The flat walls of a stainless gas tank are only 3 mm thick and would bulge under pressure. This part stiffens them from inside, on the roof and on both sides.

- The walls span 480 mm from front to rear, and the rib lies along that span.
- The gas is at 0.4 bar over atmosphere. The most heavily loaded rib backs a strip of wall 256 mm wide.
- On one rib stand three insulators with feet 44 mm across. The feet must lie 18 mm off the wall. Their M10 studs are on the rib's centreline, at -93, 22 and 137 mm from its middle.
- The tank is pumped out before filling, so no air may stay trapped.
- The tank is never opened again.
- Each tank takes eight, which makes 4,800 a year.

A channel standing on its legs makes a closed box with the wall, which is far stiffer than a flat strip of the same weight. It is laser cut and folded from the same 3 mm 304 as the tank, so it welds to it and needs no press tool.

The height of 18 mm is set by the insulators' feet. The width is 50 mm, which leaves 38 mm flat between the bends; they overhang it by 3 mm a side.

With the wall as its fourth side, the box has a section modulus of about 2,320 mm³ at the rib's face, where it is least. The worst rib carries 0.04 × 256 × 480² / 8 = 295 N m if its ends are taken as free to turn, so it sees about 127 MPa.

Pumping out in open air would be worse. The walls would then carry a full bar inward, which puts 737 N m and about 318 MPa on the same rib, and 304 yields at about 210 MPa. So the tank is pumped out inside a vacuum chamber. Tank and chamber are pumped down together, and air is let back into the chamber as the gas goes into the tank, with the pressures inside and outside the tank never more than 0.4 bar apart. The rib then sees no more than the same 127 MPa, inward or outward.

It is 470 mm long and stops 5 mm short of the walls at front and rear. The ends stay open, so the pump also draws the air from under the rib.

The model, in OpenSCAD:

```openscad
// Long rib. Good for 0.4 bar either way, so the tank is pumped out in a vacuum chamber.

$fn = 96;

WALL = 3;
RIB_W = 50;
RIB_H = 18;
LONG_RIB = 470;

eps = 0.01;

// A rectangle from low to high, with its two upper corners rounded.
module arch(width, low, high, radius) {
    hull() {
        for (side = [-1, 1])
            translate([side * (width / 2 - radius), high - radius])
                circle(radius);
        translate([-width / 2, low])
            square([width, high - radius - low]);
    }
}

// Folded sheet, inside radius WALL. Lies along x and stands on its legs.
module channel(length, width, height) {
    rotate([90, 0, 90])
        linear_extrude(length, center = true)
            difference() {
                arch(width, 0, height, 2 * WALL);
                arch(width - 2 * WALL, -eps, height - WALL, WALL);
            }
}

module long_rib() {
    channel(LONG_RIB, RIB_W, RIB_H);
}

long_rib();
```
